Background: levers, links and beams of a toy loader turn on cross-shaped axles, and something must stop them from sliding off. Design that stop.

- The axle's cross measures 4.7 mm over its arms, with 1.8 mm ribs. A child pushes the stop on and pulls it off by hand, many times.
- Its neighbours turn against either end. Their round holes open into counterbores 6.2 mm across, which it must not enter.
- It takes up one 8 mm step of the grid along the axle, with a little play.
- One end must also push down between four studs, 4.88 mm across, at the corners of an 8 mm square round the axle.
- End thrust is 0.4 N, from links that lean slightly.
- Nine are used in each loader: 1.8 million a year.

This is a small ABS sleeve, injection moulded lying in the parting, with one core for its cross hole. It is 7.8 mm long, which leaves 0.2 mm of play in its step.

The hole is 4.66 mm across with 1.76 mm slots, 0.04 mm tighter than the axle. That grip is all that resists the 0.4 N. Two slits, 1 mm wide and 4.4 mm long, open the waist at the tips of two cross arms and let it give as the axle goes in. They lie along the mould's pull, so they need no slides.

Each end has a flange 7.4 mm across and 1.1 mm thick, too wide for the 6.2 mm counterbores. The waist between them is 6.5 mm. One flange has four notches of 2.4 mm radius, centred on the studs; a stud's radius is 2.44 mm. Each stud overlaps its notch by 0.04 mm, the same grip a side as under a brick. Notches of 2.3 mm radius would be too tight: each stud would overlap its notch by 0.14 mm, which makes 0.28 mm across a flange of stiff ABS.

CAD program (FreeCAD, mm):

```python
"""Bush."""

import math

import FreeCAD as App
import Part
from FreeCAD import Vector

PITCH = 8.0
PLAY = 0.1  # each side of a brick stands back from the grid
WIDTH = PITCH - 2 * PLAY
LEAD_IN = 0.3
SOCKET = 4.8  # the room that a stud, 4.88 across, finds under a brick
AXLE_D, AXLE_RIB = 4.7, 1.8  # the standard 4.8 cross, less running clearance
GRIP = 0.04  # interference of the axle hole; the maker holds its faces to 0.02
BUSH_D, BUSH_WAIST, BUSH_FLANGE = 7.4, 6.5, 1.1
SLIT_W, SLIT_L = 1.0, 4.4


def cross(d=AXLE_D, rib=AXLE_RIB):
    """The section of a cross axle."""
    a = rib / 2
    b = math.sqrt((d / 2) ** 2 - a ** 2)
    arm = [
        Part.Arc(Vector(b, -a, 0), Vector(d / 2, 0, 0), Vector(b, a, 0)).toShape(),
        Part.makeLine(Vector(b, a, 0), Vector(a, a, 0)),
        Part.makeLine(Vector(a, a, 0), Vector(a, b, 0)),
    ]
    edges = [e.rotated(Vector(0, 0, 0), Vector(0, 0, 1), 90 * i) for i in range(4) for e in arm]
    return Part.Face(Part.Wire(edges))


def cross_hole():
    """The standard axle hole: its cross carries the torque, and its grip only keeps the piece in place."""
    return cross(AXLE_D - GRIP, AXLE_RIB - GRIP)


def turned(*points):
    """A body of revolution about Z through (radius, z) points."""
    profile = [Vector(r, 0, z) for r, z in points]
    section = Part.Face(Part.makePolygon(profile + profile[:1]))
    return section.revolve(Vector(0, 0, 0), Vector(0, 0, 1), 360)


def mirrored(half):
    """A whole profile from its upper half."""
    return [*half, *[(r, -z) for r, z in reversed(half)]]


r, waist, face = BUSH_D / 2, BUSH_WAIST / 2, WIDTH / 2
half = [(waist, face - BUSH_FLANGE - LEAD_IN), (r, face - BUSH_FLANGE), (r, face), (0, face)]
piece = turned(*mirrored(half))
piece = piece.rotated(Vector(0, 0, 0), Vector(0, 0, 1), 45)  # the seam runs out into a notch

hole = cross_hole().translated(Vector(0, 0, -face)).extrude(Vector(0, 0, 2 * face))
piece = piece.cut(hole)

slit = Part.makeBox(SLIT_W, PITCH, SLIT_L, Vector(-SLIT_W / 2, -PITCH / 2, -SLIT_L / 2))
piece = piece.cut(slit)

# one flange is notched to sit between four studs
for x in (-PITCH / 2, PITCH / 2):
    for y in (-PITCH / 2, PITCH / 2):
        # grips each stud as a brick does
        piece = piece.cut(Part.makeCylinder(SOCKET / 2, BUSH_FLANGE + LEAD_IN, Vector(x, y, -face)))

result = piece
Part.show(result)
```
